- Carries three loose blades round a mower's spindle at 3,000 rpm, with a cutting circle of 220 mm.
- Datum: the blades' underside, upward positive, in mm.
- Hub above: flat face at 10, a 14 pilot reaching down through the disc, and three M4 screws from below on a 30 circle. Their heads are 3.1 high.
- Blades: 35 × 18 × 0.6, with the tip 23.7 beyond the pivot hole. Each turns on a shoulder screw whose shoulder seats at 1.0 and whose M4 thread reaches up to 6.8. Owners replace them.
- Each blade pulls outward with about 23 N. The motor peaks at 0.3 N m.
- A fixed shield leaves 18 of height above the datum out to a radius of 107.
- Wet grass, sand, and now and then a stone or root.
- One per mower, 30,000 a year.

The blade's length and the cutting circle put the pivots at 86 mm radius. The disc ends at 96 mm, so about 14 mm of blade cuts outside it.

Glass-filled nylon takes knocks from stones and is moulded in a two-plate mould. At 30 m/s rim speed the disc's own pull is about 1,360 × 30² = 1.2 MPa, so a 3 mm wall is plenty.

The wall is dished. Its middle lies from 7 to 10 mm up against the hub, and its outer part from 1 to 4. The three screws' heads therefore end 3.9 mm above the blades' underside, out of the grass.

Owners undo the blade screws often, so the thread is in brass inserts. Each sits in a blind hole, 5.6 mm across and 7.2 deep, in an 11.6 mm boss that reaches 10.4 mm up. Six ribs stiffen the outer part, three of them running to these bosses, and a rim 2 mm high closes the edge.

CAD program (CadQuery, mm):

```python
"""Disc."""

import cadquery as cq

DISC_R = 96
BLADES = 3
BLADE_PIVOT = 86
INSERT_D = 5.6
HUB_FACE = 10
HUB_PCD = 30
DRAFT = 1


def turned(points):
    """Revolves the section (radius, z) about z."""
    return cq.Workplane("XZ").polyline(points).close().revolve(360, (0, 0, 0), (0, 1, 0))


def level(z):
    return cq.Workplane("XY", origin=(0, 0, z))


disc = turned([(7.1, HUB_FACE - 3), (25, HUB_FACE - 3), (58, 1), (DISC_R, 1), (DISC_R - 0.2, 6), (DISC_R - 2.6, 6), (DISC_R - 2.8, 4), (58.3, 4), (25.3, HUB_FACE), (7.1, HUB_FACE)])

bosses = level(3).polarArray(BLADE_PIVOT, 0, 360, BLADES).circle(INSERT_D + 0.2).extrude(7.4, taper=DRAFT)
inserts = level(1).polarArray(BLADE_PIVOT, 0, 360, BLADES).circle(INSERT_D / 2).extrude(7.2)  # for an M4 heat-set insert
disc = disc.union(bosses).cut(inserts)

rib_start, rib_end = 34, BLADE_PIVOT - 4
ribs = (
    level(3.5)
    .polarArray((rib_start + rib_end) / 2, 0, 360, 2 * BLADES)
    .rect(rib_end - rib_start, 2)
    .extrude(5, taper=DRAFT)
)
disc = disc.union(ribs)
disc = disc.cut(turned([(20, 0), (58, 0), (58, 1), (25, HUB_FACE - 3), (20, HUB_FACE - 3)]))

screws = level(HUB_FACE - 3).polarArray(HUB_PCD / 2, 60, 360, 3).circle(4.4 / 2).extrude(3)
disc = disc.cut(screws)

result = disc
```
